The deck is the top of a heated and refrigerated bath. It closes the cabinet, carries the control head, and has the tank hung beneath it on studs welded on later, with 6 L of liquid (59 N). Measure from the centre of its top face, y rearward.

- Cabinet walls: outer faces at x ±102.5 and y ±196.8, tops 2.4 to 3 mm down. M4 threads lie 10.5 mm down, at y ±121 in the sides and x ±70 in the rear. The rear ones are in nuts that stand 2 mm out from the wall.
- Tank: 160 × 284 mm inside, centred at y -30.
- Flask, 131 mm across: lowered in at y -100. A lid's rim, 136 × 129 mm, locates there.
- Head: its immersed parts fill x -61.5 to 61 and y 3 to 87. It is lowered onto four M4 studs at (±82, 0) and (±82, 153).
- Cable gland: 16 mm, at (58, 141).

Water, glycol and silicone oil from -20 to 200 °C will splash it. Width is limited to 240 mm. Plan for 2,000 a year.

Splashes at up to 200 °C call for bare metal, so the deck is 1.21 mm 304, laser-cut, folded and polished.

The front opening is 140 × 133 mm. A 131 mm flask passes with 2 mm to spare on the short side, and the lid's rim has 2 mm of play all round. Behind it is the head's well, 128 × 88 mm, with at least 1 mm round the head's parts.

Only 33.5 mm of sheet is left between the two openings. A lip folded down along the well's front edge, to 10 mm below the top, stiffens this bridge.

The skirt is 19 mm high and hangs outside the walls, overlapping them by at least 16 mm, so spills run off outside the cabinet. It has 0.3 mm of play at each side. At front and rear it stands 2 mm off the walls, and at the rear the nuts fill that gap, so the screws there don't bend the skirt. Its 4.5 mm holes pass the M4 screws.

Four 4 mm holes take self-clinching studs for the head, whose nuts then go on from above. A 16.2 mm hole takes the gland.

The model, in build123d:

```python
"""Deck. Its top face is z = 0."""

from build123d import *

T = 1.21
PLAY = 0.2
DECK_W, DECK_L, DECK_Z, SKIRT_H = 208, 400, 420, 19
CAB_Y = DECK_L / 2 - T - 2
DECK_SCREW_Z, DECK_SCREW_YS = 409.5, (-121, 121)
REAR_SCREW_XS = (-70, 70)
LID_Y = -100
OPENING_W = 140
OPENING_L = 133
OPENING_R = 16
WELL_W, WELL_L, WELL_Y, WELL_LIP = 128, 88, 44, 10  # the deck's opening under the head
HEAD_STUDS = [(x, y) for x in (-82, 82) for y in (0, 153)]
CABLE_AT = (58, 141)
GLAND_D = 16
RELIEF = 1.5
DOWN = (Align.CENTER, Align.CENTER, Align.MAX)
CUT = Mode.SUBTRACT


def facing(x, y, z, way):
    """A place whose z points along way."""
    turn = {"+x": (0, 90, 0), "-x": (0, -90, 0), "+y": (-90, 0, 0), "-y": (90, 0, 0), "+z": (0, 0, 0), "-z": (180, 0, 0)}
    return Location((x, y, z), turn[way])


def bent(plane, middle, t, length, radius=None):
    """Sheet t thick, bent along the line middle, and length long from the plane."""
    with BuildPart() as sheet:
        with BuildSketch(plane):
            with BuildLine():
                FilletPolyline(*middle, radius=radius or 1.5 * t)
            trace(line_width=t)
        extrude(amount=length, dir=plane.z_dir)
    return sheet.part


def channel(w, length, h, t):
    """A floor on z = 0 with two walls that run along y."""
    a = (w - t) / 2
    return bent(Plane.XZ.offset(-length / 2), [(-a, h), (-a, t / 2), (a, t / 2), (a, h)], t, length)


def tray(w, length, h, t, corner=None):
    """A floor on z = 0 with four walls, which end at corner from each corner, or else nearly meet."""
    with BuildPart() as pan:
        for a, b, turn in ((w, length, 0), (length, w, 90)):
            with Locations(Rot(0, 0, turn)):
                add(channel(a, b - 2 * (corner or 2 * t), h, t))
                if not corner:
                    with Locations((-(a - t) / 2, 0, h), ((a - t) / 2, 0, h)):
                        Box(t, b - 2 * t - PLAY, h - 2.5 * t, align=DOWN)
    return pan.part


def holes(places, d, depth):
    with Locations(*places):
        Cylinder(d / 2, 2 * depth, mode=CUT)


well_front = WELL_Y - WELL_L / 2
with BuildPart() as deck:
    add(tray(DECK_W, DECK_L, SKIRT_H, T), rotation=(180, 0, 0))
    with BuildSketch():
        with Locations((0, LID_Y)):
            RectangleRounded(OPENING_W, OPENING_L, OPENING_R)
        with Locations((0, WELL_Y - 1.5 * T)):
            Rectangle(WELL_W, WELL_L + 3 * T)
    extrude(amount=-T, mode=CUT)
    lip = [(well_front - 4 * T, -T / 2), (well_front - T / 2, -T / 2), (well_front - T / 2, -WELL_LIP)]  # stiffens the bridge
    add(bent(Plane.YZ.offset(RELIEF - WELL_W / 2), lip, T, WELL_W - 2 * RELIEF))
    holes(HEAD_STUDS, 4, 2 * T)
    holes([CABLE_AT], GLAND_D + 0.2, 2 * T)
    holes([facing(0, y, DECK_SCREW_Z - DECK_Z, "+x") for y in DECK_SCREW_YS], 4.5, DECK_W)
    holes([facing(x, CAB_Y, DECK_SCREW_Z - DECK_Z, "+y") for x in REAR_SCREW_XS], 4.5, 5)

result = deck.part
```
